Design the shoulder link of a robot arm. It joins two ready-built joint units, each 74 mm across.

Datum: the vertical joint's axis, at the horizontal joint's height. The horizontal axis runs crosswise, 86 mm ahead. The vertical unit enters from below and stops 9.5 mm below datum; the foot's edge is at −67.8 mm. The other enters from the right, seen from the front, and stops 12.5 mm from datum; the upper arm's edge is at 37.8 mm.

Each unit has six M3 threads, every 45° from 67.5 to 292.5°, counted from the other joint anticlockwise, seen from the boards, 25 mm below datum and 28 mm right of it. Each has a slot for a 2 mm pin at 202.5°, at 14 and 17 mm. Circuit boards behind both must stay reachable; leads pass between them.

Either joint can give 90 N m. Visible, indoors, 300 a year.

Two crossed barrels with a hollow bridge between them are hard to machine from solid and easy to cast, so this is A356, sand-cast with cores and painted. The cross barrel has 1.2° of draft both ways from the parting, and 7 mm fillets blend the joins.

The barrels are 80 mm outside at their mouths. The cores leave 1.3 mm a side, and boring to 74.03 mm leaves a 3 mm wall and a shoulder for each unit to stop on. At 90 N m the barrel's shear is 90,000 / (2π × 38.5² × 3) = 3.2 MPa, and the bridge, 68 mm high at mid-length, stays under 10 MPa.

Six countersunk holes round each bore take M3 screws into the unit. At 90 N m each carries about 400 N. A reamed 2 mm hole takes the pin that lines the threads up.

Both barrels are cast open behind the boards: one under its domed end, the other on a 15° slant. The edges are milled as seats for caps, with two pockets each for the caps' tabs.

CAD program (CadQuery, mm):

```python
"""Shoulder."""

import math
import cadquery as cq

SHOULDER_OFFSET = 86
NOSE = 3.5
LOCK_T = 4.5
DISC_T = 2.5
CASE_BOSS = 5
WINDING = 3
AIR = 0.5  # between parts that pass each other
SHIELD_T = 2.5
SHIELD_PILOT = 1.5
RADIAL_ANGLES = (67.5, 112.5, 157.5, 202.5, 247.5, 292.5)  # clear of the bridge to the next barrel
KEY_PIN_D, KEY_PIN_L, KEY_ANGLE = 2, 5, 202.5  # a pin in the barrel finds a slot in the cartridge, and so lines up the radial threads
KEY_PIN_IN = 2
SLIP = 0.03  # play of a joint unit in its bore
CLEAR = {2.5: 2.9, 3: 3.4, 4: 4.5, 5: 5.5, 6: 6.6, 8: 9}
SUNK_HEAD = 2.24  # ISO 10642, head over thread

# The depths of the large joint, from its bearing, gear and motor
CASE_D, BEARING_W, CUP, SPLINE_W, STACK, RADIAL_Z = 74, 10, 21.5, 7.5, 16, 63
CASE_Z = NOSE + LOCK_T + BEARING_W + DISC_T + CUP + SPLINE_W
STACK_Z = CASE_Z + CASE_BOSS + AIR
SHIELD_Z = STACK_Z + STACK + WINDING + AIR + SHIELD_PILOT
BRAKE_Z = SHIELD_Z + SHIELD_T

BARREL_WALL = 3  # over a cartridge
BORE_STOCK = 1.3  # cored bores are this much a side under size
LEAD_IN = 0.5
SEAT_STOCK, SEAT_RELIEF = 2, 1.2  # the caps over the boards lie on milled seats
TAB_D = 12
TAB_L = 10
TAB_SCREW_Z = -5.2
DOME_TABS, SLANT_TABS = (112.5, 247.5), (90, 270)
SEAM, OUTPUT, TOP, DOME, CAP = 67, 88, 30, 22, (4, 13, 37)
CROSS_SEAM, CROSS_OUTPUT, SLANT_AT, SLANT, BLEND = 37, 91, 10, 15, 7
BRIDGE = [(0, -23, 46, -33, 33, 3, 0), (40, -29, 39, -29, 29, 3, 0), (86, -35, 35, -24, 27, 3, 0)]
CROSS_DRAFT = 1.2
OUTER_D = CASE_D + 2 * BARREL_WALL

# The second barrel: z runs toward its seam, x toward the bridge
cross_plane = cq.Plane((0, -SHOULDER_OFFSET, 0), (0, 1, 0), (1, 0, 0))
cross_axis = cq.Location(cross_plane)
# The seat of the slanted cap, with z outward
slant_plane = cross_axis * cq.Location((0, 0, -SLANT_AT), (0, 1, 0), 180 + SLANT)
# The cartridge in each barrel: origin on its output face, z toward its board
dome_seat = cq.Location(cq.Plane((0, 0, -OUTPUT), (0, -1, 0), (0, 0, 1)))
cross_seat = cross_axis * cq.Location((0, 0, CROSS_OUTPUT), (1, 0, 0), 180)


def polar(d, angle, z=0):
    return (d / 2 * math.cos(math.radians(angle)), d / 2 * math.sin(math.radians(angle)), z)


def turned(*corners):
    """A turned piece from the (diameter, z) corners of its half section."""
    points = [(d / 2, z) for d, z in corners]
    return cq.Workplane("XZ").polyline(points).close().revolve(360, (0, 0, 0), (0, 1, 0)).val()


def sunk(m, depth, above=0):
    """A clearance hole for a countersunk screw whose head is flush with z = 0."""
    head = SUNK_HEAD * m
    return turned((0, above), (head + 2 * above, above), (CLEAR[m], (CLEAR[m] - head) / 2), (CLEAR[m], -depth), (0, -depth))


def section(x, y0, y1, z0, z1, n, mid, slope):
    """The outline across X at x: y0 to y1 wide at height mid, z0 to z1 high. n: 2 an ellipse, 4 nearly square. Both halves lean in from mid by slope, the draft."""
    y, half, edges = (y0 + y1) / 2, (y1 - y0) / 2, []
    for high in (z1 - mid, z0 - mid):
        lean = slope * abs(high)
        fine = []
        for k in range(401):
            t = k * math.pi / 400
            r = abs(math.sin(t)) ** (2 / n) if 0 < k < 400 else 0
            across = math.copysign(abs(math.cos(t)) ** (2 / n), math.cos(t))
            fine.append(cq.Vector(x, y + (half - lean * r) * across, mid + high * r))
        run = [0]
        for a, b in zip(fine, fine[1:]):
            run.append(run[-1] + (b - a).Length)
        points = [fine[0]]
        for k in range(1, 12):
            s = run[-1] * k / 12
            i = next(i for i in range(400) if run[i + 1] > s)
            points.append(fine[i] + (fine[i + 1] - fine[i]) * ((s - run[i]) / (run[i + 1] - run[i])))
        points.append(fine[-1])
        ways = [cq.Vector(0, -lean, way * high).normalized() * (run[-1] / 12) for way in (1, -1)]
        edges.append(cq.Edge.makeSpline(points, tangents=ways, parameters=list(range(13)), scale=False))
    return cq.Wire.assembleEdges(edges)


def even(rows):
    """Rows at even steps, on curves that pass through the given ones and never overshoot them."""
    steps = [b[0] - a[0] for a, b in zip(rows, rows[1:])]
    rates = [[(v - u) / h for u, v in zip(a, b)] for a, b, h in zip(rows, rows[1:], steps)]
    slopes = [rates[0], *([2 * p * q / (p + q) if p * q > 0 else 0 for p, q in zip(a, b)] for a, b in zip(rates, rates[1:])), rates[-1]]
    out, count = [], max(round(sum(steps) / 22), 5)
    for i in range(count):
        s, k = i * sum(steps) / (count - 1), 0
        while k < len(steps) - 1 and s > steps[k]:
            s, k = s - steps[k], k + 1
        t, h = s / steps[k], steps[k]
        out.append([(1 + 2 * t) * (1 - t) ** 2 * a + t * (1 - t) ** 2 * h * p + t * t * (3 - 2 * t) * b + t * t * (t - 1) * h * q
                    for a, b, p, q in zip(rows[k], rows[k + 1], slopes[k], slopes[k + 1])])
    return out


def flowing(rows, at, wall=0, draft=1.5):
    """A smooth solid along X of the place at, through rows (x, y0, y1, z0, z1, n, mid); with wall, the room inside it."""
    rows = even(rows)
    near = [(rows[max(k - 1, 0)], rows[min(k + 1, len(rows) - 1)]) for k in range(len(rows))]
    rows = [(r[0], *(r[i] + wall * math.hypot(1, (b[i] - a[i]) / (b[0] - a[0])) * (1 if i % 2 else -1) for i in range(1, 5)), *r[5:]) for r, (a, b) in zip(rows, near)]
    return cq.Solid.makeLoft([section(*r, math.tan(math.radians(draft))).moved(at) for r in rows])


def bridge(wall=0):
    return flowing(BRIDGE, cq.Location(cq.Plane((0, 0, 0), (0, -1, 0), (1, 0, 0))), wall)


def dome_barrel(wall=0, past=0):
    """A round housing, closed at the top by a rounded end."""
    z0, z1 = -SEAM - past, TOP - wall
    return (
        cq.Workplane(cq.Plane((0, 0, z0), (0, -1, 0), (0, 0, 1)))
        .circle(OUTER_D / 2 - wall)
        .extrude(z1 - z0)
        .faces(">Z")
        .edges()
        .fillet(DOME - wall)
    )


def cross_d(z):
    """The second barrel's diameter, so far from the parting."""
    return OUTER_D + 2 * math.tan(math.radians(CROSS_DRAFT)) * (CROSS_SEAM - z)


def cross_barrel(grow=0):
    """The second barrel, drafted both ways from the parting."""
    d, draft = OUTER_D + 2 * grow, 2 * math.tan(math.radians(CROSS_DRAFT))
    widest = d + draft * CROSS_SEAM
    piece = turned((0, -45), (widest - draft * 45, -45), (widest, 0), (d, CROSS_SEAM), (0, CROSS_SEAM))
    return piece.moved(cross_axis * cq.Location((0, 0, 0), (0, 0, 1), 12))


def saddle(level, straight, reach, top):
    """What a saddle cap covers of a barrel along Z: all above a line that runs level from behind and sweeps up to the top at -Y."""
    return (
        cq.Workplane("YZ")
        .moveTo(45, level)
        .lineTo(-straight, level)
        .tangentArcPoint((-reach, top), relative=False)
        .lineTo(-reach, top + 15)
        .lineTo(45, top + 15)
        .close()
        .extrude(45, both=True)
    )


def slant_region():
    """What is cast open over the slanted seat."""
    above = (
        cq.Workplane(cq.Plane(slant_plane))
        .workplane(offset=SEAT_STOCK)
        .box(200, 200, 100, centered=(True, True, False))
    )
    return cq.Workplane(obj=cross_barrel(0.6)).intersect(above)


def blended(first, others, radius):
    """Bodies joined, with a fillet along each crease between them."""
    def touches(body, edge):
        point = cq.Vertex.makeVertex(*edge.positionAt(0.4).toTuple())
        return point.distance(body.Shells()[0]) < 0.001

    part = cq.Workplane(obj=first)
    for other in others:
        part = part.union(cq.Workplane(obj=other))
    return (
        part.edges()
        .filter(lambda e: e.geomType() == "BSPLINE" and touches(first, e) and any(touches(other, e) for other in others))
        .fillet(radius)
    )


def housing_room():
    wall = BARREL_WALL + BORE_STOCK
    return (
        dome_barrel(wall, past=10)
        .union(cq.Workplane(cross_plane).cylinder(100, OUTER_D / 2 - wall))
        .union(cq.Workplane(obj=bridge(wall)))
    )


def radial_places(seat, d, z, angles):
    """Flush heads round a barrel, z outward."""
    return [seat * cq.Location(cq.Plane(polar(d - 0.4, a, z), (0, 0, 1), polar(2, a))) for a in angles]


def housing_places(z, angles):
    """Round the domed barrel, and round the cross barrel."""
    return radial_places(dome_seat, OUTER_D, z, angles) + radial_places(cross_seat, cross_d(CROSS_OUTPUT - z), z, angles)


def case_bore(seam):
    """The seat of a cartridge, from the link's seam to the shoulder behind the end shield."""
    d = CASE_D + SLIP
    return turned((0, seam - 1), (d + 2 * LEAD_IN + 2, seam - 1), (d, seam + LEAD_IN), (d, BRAKE_Z), (0, BRAKE_Z))


def cut_at(body, tool, places):
    for place in places:
        body = body.cut(cq.Workplane(obj=tool.moved(place)))
    return body


housing = blended(bridge(), [dome_barrel().val(), cross_barrel()], BLEND)

# Seats of the saddle cap and the slanted cap
level, straight, reach = CAP
slant_seat_d = round(cross_d(SLANT_AT) / math.cos(math.radians(SLANT)) + 2 * SEAT_RELIEF, 1)
housing = (
    housing.cut(saddle(level, straight, reach, TOP + 2))
    .cut(slant_region())
    .cut(cq.Workplane(cq.Plane(slant_plane)).circle(slant_seat_d / 2).extrude(30))
    .cut(housing_room())
)

# Tabs of the caps, and their screws
tab = cq.Workplane("XY").circle(TAB_D / 2).extrude(-TAB_L).val()
screw = sunk(3, BARREL_WALL + 1, 1.2)
for seat, d, angles in (
    (dome_seat * cq.Location((0, 0, OUTPUT + level)), OUTER_D, DOME_TABS),
    (slant_plane, cross_d(SLANT_AT + TAB_SCREW_Z), SLANT_TABS),
):
    housing = cut_at(housing, tab, [seat * cq.Location(polar(CASE_D - TAB_D, a)) for a in angles])
    housing = cut_at(housing, screw, radial_places(seat, d, TAB_SCREW_Z, angles))

# Cartridge bores
housing = cut_at(housing, case_bore(OUTPUT - SEAM), [dome_seat])
housing = cut_at(housing, case_bore(CROSS_OUTPUT - CROSS_SEAM), [cross_seat])

# Radial screws, and the reamed holes for the pins that key a cartridge
housing = cut_at(housing, screw, housing_places(RADIAL_Z, RADIAL_ANGLES))
pin = cq.Workplane("XY").cylinder(2 * KEY_PIN_L, KEY_PIN_D / 2).val()
housing = cut_at(housing, pin, housing_places(SHIELD_Z - KEY_PIN_IN, [KEY_ANGLE]))

result = housing
```
